- Foot of a small desk-top globe and lamp kit that children press together without glue or tools.
- Datum: middle of the base; x runs along it toward the lamp.
- At x = -40.5, two upright 3 mm plywood boards (±0.1 mm) cross at right angles, one along x. Each has a central tab 16 mm wide.
- The lamp's board, also 3 mm, stands across the base with its mid-plane at x = 50. Its two tabs are 6.5 mm wide, centred 10.5 mm either side of the middle.
- All tabs reach 2.7 mm below their shoulders and must not touch the table.
- A cell holder sticks down on a 24 x 50 mm pad centred at x = 28.5, y = 1.4, long side across the base.
- A 10 N push straight down at x = -33.7 must not tip it.
- It packs in a box 130 x 80 mm inside.
- 20,000 a year, used dry.

The tabs reach down 2.7 mm, so a 3 mm sheet hides them with 0.3 mm to spare. That is the same plywood as the uprights, and all can be laser-cut from one sheet with no tooling.

The outline is 108 x 62 mm with 2 mm corners, inside the box. Its end lies at x = -54, so the 10 N push lands 20 mm inside the edge.

The boards vary by 0.1 mm, so a plain slot would be loose on one lot and jam on the next. Each slot is 3.1 mm wide, with pairs of round ribs that narrow it to 2.86 mm. The ribs crush by 0.04 to 0.24 mm in all; the thickest sheet just touches the flanks. Lengthwise the slots are 15.92 and 6.42 mm, 0.08 mm less than the tabs, and this grip doesn't depend on thickness.

The lamp's slots leave 2.45 mm of wood at the end of the base, the narrowest strip on the piece.

The part in OpenSCAD (millimetres):

```openscad
// Base.

$fn = 96;

PLY = 3;
TIGHT = 0.08; // slots are this much shorter than their tabs, which holds in sheet of any thickness
EASE = 0.1; // slots are this much wider than the sheet
// round ribs in the slots bite this far into each face
CRUSH = 0.07;
CRUSH_R = 1;
BASE_L = 108;
BASE_W = 62;
BASE_R = 2;
STEM_X = -40.5;
STEM_TAB = 16;
SUN_X = 48.5;
SUN_TAB = 6.5;
SUN_TAB_PITCH = 21;

// A slot for the sheet, along x, with pairs of crush ribs.
module slot(length, ribs = 2) {
    difference() {
        square([length, PLY + EASE], center = true);
        for (i = [0 : ribs - 1], side = [-1, 1])
            translate([(i - (ribs - 1) / 2) * length / ribs, side * (PLY / 2 + CRUSH_R - CRUSH)])
                circle(r = CRUSH_R);
    }
}

module stem_slot() {
    slot(STEM_TAB - TIGHT);
}

module sun_slot() {
    rotate(90) slot(SUN_TAB - TIGHT);
}

module base() {
    linear_extrude(height = PLY)
        difference() {
            offset(r = BASE_R) offset(delta = -BASE_R)
                square([BASE_L, BASE_W], center = true);
            for (angle = [0, 90])
                translate([STEM_X, 0]) rotate(angle) stem_slot();
            for (side = [-1, 1])
                translate([SUN_X + PLY / 2, side * SUN_TAB_PITCH / 2]) sun_slot();
        }
}

base();
```
